The outer end of a drone's carbon arm tube, 50 mm outside and 47 mm inside, has to be closed against spray and dirt, and the fittings that hang just inboard of it need shielding from knocks when the arm is handled or meets a crop stem. With the tube's end face and axis as datum, a clamp pad 24 mm wide reaches 33 mm below the axis and stops 24 mm inboard, and a bracket's flange under it reaches 36 mm below and stops 19 mm inboard. There is no steady load, but the part must stay on in vibration; 1,600 a year.

One moulding can do both jobs: a plug for the tube and a guard for what hangs behind it. Glass-filled nylon takes knocks and bonds well enough with adhesive.

The face is a 2 mm disc of 52 mm diameter, so it covers the tube's cut edge and stands 1 mm proud of it. Carbon tube frays when its edge is struck. Behind the disc a hollow skirt reaches 13 mm into the bore. It is nearly a size fit at the disc and tapers inward, which gives draft, an easy start and room for the adhesive. The skirt is about as thick as the disc where they meet, so the moulding cools evenly.

The guard is a fin in the plane of the disc. It reaches 48 mm from the axis, 12 mm lower than the flange behind it, and narrows from 40 mm to 12 mm. The gate is at the rim opposite the fin.

The part in FreeCAD (millimetres):

```python
"""End cap. Plugs the tube; its fin guards the clamp behind it.
The tube's end face is z = 0 and its axis is z, pointing out of the tube; x points down."""

import FreeCAD as App
import Part
from FreeCAD import Vector

TUBE_D = 50
TUBE_BORE = 47


def turned(profile):
    """A solid of revolution about z through corners (radius, z)."""
    points = [Vector(x, 0, z) for x, z in profile]
    face = Part.Face(Part.makePolygon(points + points[:1]))
    return face.revolve(Vector(0, 0, 0), Vector(0, 0, 1), 360)


r = TUBE_BORE / 2
cap = Part.makeCylinder(TUBE_D / 2 + 1, 2)

corners = [Vector(0, 20, 0), Vector(0, -20, 0), Vector(48, -6, 0), Vector(48, 6, 0)]
fin = Part.Face(Part.makePolygon(corners + corners[:1])).extrude(Vector(0, 0, 2))
tip_edges = [e for e in fin.Edges if e.CenterOfMass.x > 47 and abs(e.CenterOfMass.z - 1) < 0.1]
fin = fin.makeFillet(4, tip_edges)

skirt = turned([(r - 0.02, 0), (r - 0.17, -12), (r - 0.6, -13), (r - 1.8, -13), (r - 2, 0)])
cap = cap.fuse(fin).removeSplitter().fuse(skirt).removeSplitter()

result = cap
Part.show(result)
```
